Please design the deck of a radio-controlled lake boat, 1,000 a year. Datum: stern, centre line, seam with the hull; mm.

The hull's rim is 240 wide at the stern, 260 at x 270, 184 at x 660, and ends at x 800. A tipping hopper, 193 wide, has its floor 24.5 up over x 34 to 142. Its hinge bracket (x 3 to 86, 98 wide, underside 7.5 up) takes M3 heat-set inserts, 5.7 long under 1 mm heads, at x 36 and 79, y ±37. Their knurls, 4.6 across, melt into 4 mm holes that run through the deck into two ABS bars, 16 wide and 8 thick, bonded under it over x 20 to 124. The hopper's two hinge blocks reach down to 11.5 up, out to y ±46 and forward to x 127. An 8 mm latch barrel enters level, 30.5 up, ahead of the hopper. A tiller at x 43 needs access from above.

A 120 x 70 x 45 battery comes out round x 276, under a cambered hatch, 142 wide over x 152 to 409, whose seal lies 60.7 up on the centre line and 57 at its sides. M4 hatch screws at x 183 and 369 lift 30 N each, by nuts in 2 mm aluminium keepers under the deck; two 2.9 mm screws at y ±11.5 hold each keeper. Fittings: M12 at (427, -56) and (429, 56), 1/4-inch at (430, -29), M3 at (505, 0). Rain and splashes.

This is a large, thin cover with many levels, at 1,000 a year, so I form it from ABS sheet in a hollow tool. That makes the outer face the accurate one, and the hinge bracket and the hatch seal seat there. The wall averages 2.2 mm.

The hinge bracket gets a well with its floor 6.5 mm above the seam, so the 1 mm insert heads carry the bracket at 7.5. The well is open astern and drains. Its sides lean 10 degrees and the step ahead of the hopper 20, so the sheet releases.

Round the hatch the deck rises to 60.7 mm on the centre line, about 21 above the crown, and to 57 under the seal's sides, about 17 above it, so water on deck stays below the seal. The opening is 160 x 100 with 12 mm corners, which passes the battery and a hand. A second one, 50 x 32, lies over the tiller where the bracket covers it. The bracket stands 1 mm off the well's floor, so foam tape, 5 wide and 1.5 thick, goes round this opening and is squeezed to 1 mm to keep the rain out.

A flat flange, skimmed to 1.5 mm, follows the hull's rim and gives the glue an even face. All round holes are drilled in a jig.

The model, in build123d:

```python
"""Deck."""

import functools
import math
from build123d import *

sin, cos, tan = (lambda a, f=f: f(math.radians(a)) for f in (math.sin, math.cos, math.tan))
LENGTH = 800
DECK_WALL = 2.2
HATCH_WALL = 2.3
BOND = 0.1  # glue line under bonded pieces
FLANGE_PLAN = [(0, 120), (110, 128), (270, 130), (430, 126), (560, 114), (660, 92), (735, 62), (780, 28)]  # x, half width
FLANGE_T, FLANGE_CORNER, BOW_CORNER = 1.5, 12, 14
STATIONS = range(5, 796, 10)
TRANSOM_X = 12
CROWN = 39.5
DECK_ROWS = [(0, 109, 15, 70, 39, 4.5, 60, CROWN), (110, 117, 15, 75, CROWN, 4.5, 66, CROWN), (270, 119, 15, 78, CROWN, 4.5, 68, CROWN),
             (390, 117, 14, 77, CROWN, 4.5, 68, CROWN), (450, 114, 13, 76, 38, 4.5, 67, CROWN), (500, 110, 12, 72, 34, 4, 38, 37),
             (560, 103, 11, 64, 28.5, 3, 28, 32), (660, 80, 10, 42, 19, 1.5, 17, 21), (735, 49, 9, 22, 11.5, 0.5, 9, 12.5),
             (765, 28, 7.5, 13, 8.7, 0.3, 6, 9.3), (780, 16, 5.5, 7, 6.3, 0.2, 3, 6.7), (795, 11, -4, 5, -3.4, 0.2, 2, -3.2)]
PLATFORM = [(14, 23), (142, 16.5)]  # x, z: the low deck under the hopper
STEP_RAKE, DECK_EDGE_R = 20, 3
WELL_HALF, WELL_Z, WELL_END, WELL_DRAFT = 58, 6.5, 128, 10  # channel for the hinge and its blocks, open astern
SERVICE_X = 48
SERVICE_OPENING = (50, 32, 6)
OVAL_X, OVAL_Z, OVAL_SIZE, OVAL_SLOPE, OVAL_EDGE_R = 704, 16, (43, 28), (30, 49), 4
HATCH_X, HATCH_HALF, HATCH_Z, HATCH_TOP = (152, 398), 71, 40, 66
HATCH_BOW = 11
HATCH_RAKE = 47
HATCH_DRAFT = 7
HATCH_CORNER = 7
HATCH_FLAT, HATCH_CAMBER_R = 18, 190
HANDLE_X = 276
GASKET, COAMING_GAP = (5, 3, 4), 6  # width, squeezed and free height of the foam seal; the coaming's set-back
OPENING = (160, 100, 12)  # length, width, corner radius
INSERT_D = 4
KNOB_X = 93
KEEPER_SCREW_Y = 11.5
KEEPER_Z = HATCH_TOP - HATCH_WALL - GASKET[1] - DECK_WALL
BAR_Y = 37
BAR_INSERTS = (36, 79)
BRACKET_SCREWS = [(x, side * BAR_Y) for x in BAR_INSERTS for side in (-1, 1)]
LATCH_Z = 30.5
BARREL_X = (145, 195)
BARREL_D = 8
LAMP_AT, ANTENNA_AT, TOGGLE_AT = (427, -56), (430, -29), (429, 56)
LAMP_D = 12
TOGGLE_D = 12
TORCH_X = 505
CLEAR = 3.2


def fair(rows, x):
    """The row at x, on curves that pass through the given rows and never overshoot them."""
    steps = [b[0] - a[0] for a, b in zip(rows, rows[1:])]
    rates = [[(v - u) / h for u, v in zip(a, b)] for a, b, h in zip(rows, rows[1:], steps)]
    slopes = [rates[0], *([2 * p * q / (p + q) if p * q > 0 else 0 for p, q in zip(a, b)] for a, b in zip(rates, rates[1:])), rates[-1]]
    k = sum(x > row[0] for row in rows[1:-1])
    t, h = (x - rows[k][0]) / steps[k], steps[k]
    return [(1 + 2 * t) * (1 - t) ** 2 * a + t * (1 - t) ** 2 * h * p + t * t * (3 - 2 * t) * b + t * t * (t - 1) * h * q
            for a, b, p, q in zip(rows[k], rows[k + 1], slopes[k], slopes[k + 1])][1:]


def deck_corners(x):
    """Half a section of the deck, from under the seam to the crown."""
    side, gunwale, edge, edge_z, step, flat, top = fair(DECK_ROWS, x)
    return [(side + 3, -12, 0), (side - gunwale / 5, gunwale, 8), (edge + step + 0.5, edge_z - step, 4), (edge, edge_z, 4), (flat, top, (edge - flat) / 1.5)]


def blends(corners, x):
    """The two ends of a whole section, and for each corner the start of its blend, the corner and the blend's end."""
    half = corners(x)
    points = [(Vector(x, y, z), size) for y, z, size in half] + [(Vector(x, -y, z), size) for y, z, size in half[::-1]]
    toward = lambda a, b, size: a + (b - a) * (0.45 * size / ((0.45 * (b - a).length) ** 4 + size ** 4) ** 0.25)
    return points[0][0], points[-1][0], [(toward(b, a, size), b, toward(b, c, size)) for (a, _), (b, size), (c, _) in zip(points, points[1:], points[2:])]


def section(corners, x, wall):
    """The section at x, set in by wall along the skin's normal; the first and the last stay square to x."""
    (first, last, here), (*_, aft), (*_, ahead) = (blends(corners, x + dx) for dx in (0, -2, 2))
    inward, curves = wall if first.Z > 0 else -wall, []
    for (a, b, c), before, after in zip(here, aft, ahead):
        n, m = (b - a).cross(after[0] - before[0]).normalized(), (c - b).cross(after[2] - before[2]).normalized()
        moves = [v * inward for v in (n, (n + m) / (1 + n.dot(m)), m)]
        curves.append([p + (Vector(0, v.Y, v.Z) if x in (STATIONS[0], STATIONS[-1]) else v) for p, v in zip((a, b, c), moves)])
    move = curves[0][0] - here[0][0]
    path = [[first + move], *curves, [last + Vector(move.X, -move.Y, move.Z)]]
    edges = [edge for a, b in zip(path, path[1:]) for edge in (Edge.make_line(a[-1], b[0]), *([Edge.make_bezier(*b)] if len(b) > 1 else []))]
    return Wire([*edges, Edge.make_line(path[-1][0], path[0][0])])


def skin(corners, wall):
    """One smooth solid from the stern to the bow."""
    return Solid.make_loft([section(corners, x, wall) for x in STATIONS])


def on_plane(edges, plane):
    return edges.filter_by(lambda e: all(abs(plane.to_local_coords(e @ t).Z) < 1e-3 for t in (0, 0.5, 1)))


def flange_outline():
    with BuildSketch() as plan:
        with BuildLine():
            side = Spline(*FLANGE_PLAN, (LENGTH + 3, 0))
            mirror(side, about=Plane.XZ)
            Line(FLANGE_PLAN[0], (0, -FLANGE_PLAN[0][1]))
        make_face()
        fillet(plan.vertices().group_by(Axis.X)[-1], BOW_CORNER)
        fillet(plan.vertices().group_by(Axis.X)[0], FLANGE_CORNER)
    return plan.sketch


def hatch_form(side, top, corner, edge, bottom):
    """The hatch's shape, set in by so much at its sides and its top; it gives the deck's coaming too."""
    with BuildPart() as form:
        for z in (bottom, HATCH_TOP + 1):
            lean = (z - HATCH_Z) * tan(HATCH_DRAFT) + side / cos(HATCH_DRAFT)
            aft, half = HATCH_X[0] + lean, HATCH_HALF - lean
            front = HATCH_X[1] + HATCH_BOW - (z - HATCH_Z) * tan(HATCH_RAKE) - side / cos(HATCH_RAKE)
            ends = front - HATCH_BOW * (half / HATCH_HALF) ** 2
            with BuildSketch(Plane.XY.offset(z)) as plan:
                with BuildLine():
                    Polyline((ends, half), (aft, half), (aft, -half), (ends, -half))
                    ThreePointArc((ends, -half), (front, 0), (ends, half))
                make_face()
                fillet(plan.vertices(), corner)
        loft()
        with BuildSketch(Plane.YZ):
            with Locations((0, HATCH_TOP - HATCH_CAMBER_R)):
                SlotCenterToCenter(2 * HATCH_FLAT, 2 * (HATCH_CAMBER_R - top))
        extrude(amount=LENGTH, mode=Mode.INTERSECT)
        fillet(form.edges().filter_by(lambda e: e.bounding_box().min.Z > HATCH_Z + 5 and not (e.geom_type == GeomType.LINE and abs(e.center().Y) < 20 and e.length > 100)), edge)
    return form.part


def coaming_form(wall):
    return hatch_form(COAMING_GAP + wall, HATCH_WALL + GASKET[1] + wall, HATCH_CORNER + 2 - wall, DECK_EDGE_R + 0.5 - wall, CROWN - 5)


def oval_pad(wall, way):
    """The oval pad on the foredeck is level: sunk at its aft end (way 1) and raised at its front (-1)."""
    with BuildPart() as pad:
        for rise in (0, 8):
            with BuildSketch(Plane((OVAL_X, 0, OVAL_Z - wall + way * rise))):
                Ellipse(*(size + rise / tan(slope) + way * wall * tan(slope / 2) for size, slope in zip(OVAL_SIZE, OVAL_SLOPE)))
        loft()
        fillet(on_plane(pad.edges(), Plane.XY.offset(OVAL_Z - wall)), OVAL_EDGE_R + way * wall)
    return pad.part


@functools.cache
def deck_form(wall):
    """The deck's outside (wall 0) or the room under it, down to a little under the seam."""
    (aft_x, aft_z), (step_x, step_z) = PLATFORM
    with BuildSketch(Plane.XZ) as profile:
        Polygon((TRANSOM_X - 2 + wall, -20), (LENGTH, -20), (LENGTH, step_z + 40), (step_x + 40 * tan(STEP_RAKE) + wall / cos(STEP_RAKE), step_z + 40),
                (step_x + wall * 0.63, step_z - wall * 1.03), (aft_x + wall * 0.9, aft_z - wall * 1.05), align=None)
        corners = profile.vertices().filter_by(lambda v: 0 < v.Y < CROWN).sort_by(Axis.X)
        fillet(corners[0], 7 - wall)
        fillet(corners[1], 3 + wall)
    with BuildPart() as well:
        with BuildSketch(Plane.XY.offset(WELL_Z - wall)):
            RectangleRounded(2 * WELL_END + 1.7 * wall, 2 * WELL_HALF + 1.7 * wall, 12 + wall)
        extrude(amount=30, taper=-WELL_DRAFT)
        fillet(well.edges().group_by(Axis.Z)[0], 2 + 0.6 * wall)
    with BuildPart() as form:
        add(skin(deck_corners, wall))
        split(bisect_by=Plane.XY.offset(-1 - wall))
        extrude(profile.sketch, amount=150, both=True, mode=Mode.INTERSECT)
        if not wall:
            fillet(form.edges(Select.NEW).filter_by_position(Axis.Z, 0, CROWN + 1), DECK_EDGE_R)
        add(well.part, mode=Mode.SUBTRACT)
        if not wall:
            fillet(form.edges(Select.NEW), DECK_EDGE_R)
        add(coaming_form(wall))
        fillet(form.edges(Select.NEW), 2 + 0.6 * wall)
        add(oval_pad(wall, 1), mode=Mode.SUBTRACT)
        add(oval_pad(wall, -1))
    return form.part


def formed_shell(outside, room, way):
    """A shell with its flange, above the seam (way 1) or under it (-1), sewn from its outer and its inner skin."""
    seam = Plane((0, 0, way * BOND / 2), z_dir=(0, 0, way))
    with BuildPart() as outer:
        add(outside)
        split(bisect_by=seam.offset(FLANGE_T))
        extrude(Pos(seam.origin) * flange_outline(), amount=FLANGE_T, dir=seam.z_dir)
    with BuildPart() as inner:
        add(room)
        split(bisect_by=seam)
    rim, mouth = (body.faces().sort_by(Axis(seam.origin, seam.z_dir))[0] for body in (outer, inner))
    return Solid(Shell([rim - mouth, *(outer.faces() - [rim]), *(inner.faces() - [mouth])]))


TORCH_Z = fair(DECK_ROWS, TORCH_X)[-1]
TORCH = Pos(TORCH_X, 0, TORCH_Z) * Rot(0, math.degrees(math.atan((fair(DECK_ROWS, TORCH_X - 12)[-1] - fair(DECK_ROWS, TORCH_X + 12)[-1]) / 24)), 0)
DOWN = (0, 0, -1)
KNOBS = [HANDLE_X - KNOB_X, HANDLE_X + KNOB_X]
KEEPER_SCREWS = [(x, y) for x in KNOBS for y in (-KEEPER_SCREW_Y, KEEPER_SCREW_Y)]
COAMING_Z = KEEPER_Z + DECK_WALL
DECK_HOLES = [((*LAMP_AT, CROWN), DOWN, LAMP_D + 0.2), ((*ANTENNA_AT, CROWN), DOWN, 6.5), ((*TOGGLE_AT, CROWN), DOWN, TOGGLE_D + 0.2),
              (tuple(TORCH.position), tuple(-Plane(TORCH).z_dir), CLEAR + 0.2), *(((x, y, WELL_Z), DOWN, INSERT_D) for x, y in BRACKET_SCREWS),
              *(((x, 0, COAMING_Z), DOWN, 5) for x in KNOBS), *(((x, y, COAMING_Z), DOWN, CLEAR + 0.2) for x, y in KEEPER_SCREWS),
              ((BARREL_X[0] + 2, 0, LATCH_Z), (1, 0, 0), BARREL_D + 0.3)]


def drills(holes):
    return [Solid.make_cylinder(d / 2, 10, Plane(at, z_dir=way).offset(-4)) for at, way, d in holes]


with BuildSketch(Plane((HANDLE_X, 0, CROWN + 8))) as opening:
    RectangleRounded(*OPENING)
with BuildSketch(Plane((SERVICE_X, 0, WELL_Z))) as service:
    RectangleRounded(*SERVICE_OPENING)
with BuildPart() as deck:
    add(formed_shell(deck_form(0), deck_form(DECK_WALL), 1))
    extrude(opening.sketch, amount=30, mode=Mode.SUBTRACT)
    extrude(service.sketch, amount=2 * DECK_WALL, both=True, mode=Mode.SUBTRACT)
    add(drills(DECK_HOLES), mode=Mode.SUBTRACT)

result = deck.part
```
